An optical sensor dips into the water pan of an incubator and warns when it runs low. The pan slides out underneath, and its rim pushes the sensor aside. This part carries the sensor and lets it swing.

- **Wall:** 1 mm stainless 304 at the back of the chamber, with a 4 mm hole 22 mm to one side of the middle and 63 mm above the floor. The hole must end up gas-tight.
- **Pivot:** level and parallel to the wall, 65 mm in front of its inner face and 63 mm above the floor.
- **Sensor:** 6 g, centred on the chamber's middle. Its eye is 10 mm wide with a 4.3 mm bore, and it swings 70° either way.
- **Retainers:** bought push-on washers for a 4 mm rod, 0.8 mm thick, one each side of the eye with 0.2 mm play.
- **Headroom:** a cover 76 mm above the floor.
- **Air:** 10 to 50 °C and wet; wiped with ethanol.

We build 3,000 a year.

The sensor's eye, the washers and the hole in the wall all suit a 4 mm rod, so the post is a piece of 4 mm stainless 304 wire with one bend. The eye turns on it with 0.3 mm of play.

One leg runs straight out from the wall, 22 mm beside the middle. At 65 mm it turns and becomes the pivot. The leg's surface is 14 mm from the nearer washer, so the sensor swings past it freely.

The bend has a 6 mm radius on the centre line, or 4 mm inside, one wire diameter. It ends 10 mm before the washer, which therefore sits on straight wire. The arm ends 10 mm past the middle, leaving 4 mm outside the second washer.

The rear end stands 1 mm out of the back of the wall, where a weld fixes it and seals the hole.

In use, strength isn't the issue: 0.06 N × 65 mm / 6.3 mm³ = 0.6 MPa. Pressing the washers on is another matter: 20 N along the arm gives 20 N × 65 mm / 6.3 mm³ = 206 MPa at the wall, about the yield of soft 304. Back up the bend with a tool while they go on, so that the leg takes none of the push.

CAD program (OpenSCAD, mm):

```openscad
// Sensor post. x = 0 is the chamber's middle, y = 37 the wall's inner face
// (+y points into the chamber), and z = 165 the chamber's floor.

$fn = 96;

T = 1;
CH_Y = 37;
LEVEL_Y = 102;
LEVEL_Z = 228;
POST_X = -22;
POST_D = 4;
POST_R = 6;
POST_END = 10;

eps = 0.01;

module post() {
    start_y = CH_Y - 2 * T;
    bend_x = POST_X + POST_R;
    bend_y = LEVEL_Y - POST_R;

    translate([0, 0, LEVEL_Z]) {
        // leg along y
        translate([POST_X, start_y, 0])
            rotate([-90, 0, 0])
                cylinder(d = POST_D, h = bend_y - start_y + eps);

        // bend
        translate([bend_x, bend_y, 0])
            rotate([0, 0, 90])
                rotate_extrude(angle = 90)
                    translate([POST_R, 0])
                        circle(d = POST_D);

        // leg along x
        translate([bend_x - eps, LEVEL_Y, 0])
            rotate([0, 90, 0])
                cylinder(d = POST_D, h = POST_END - bend_x + eps);
    }
}

post();
```
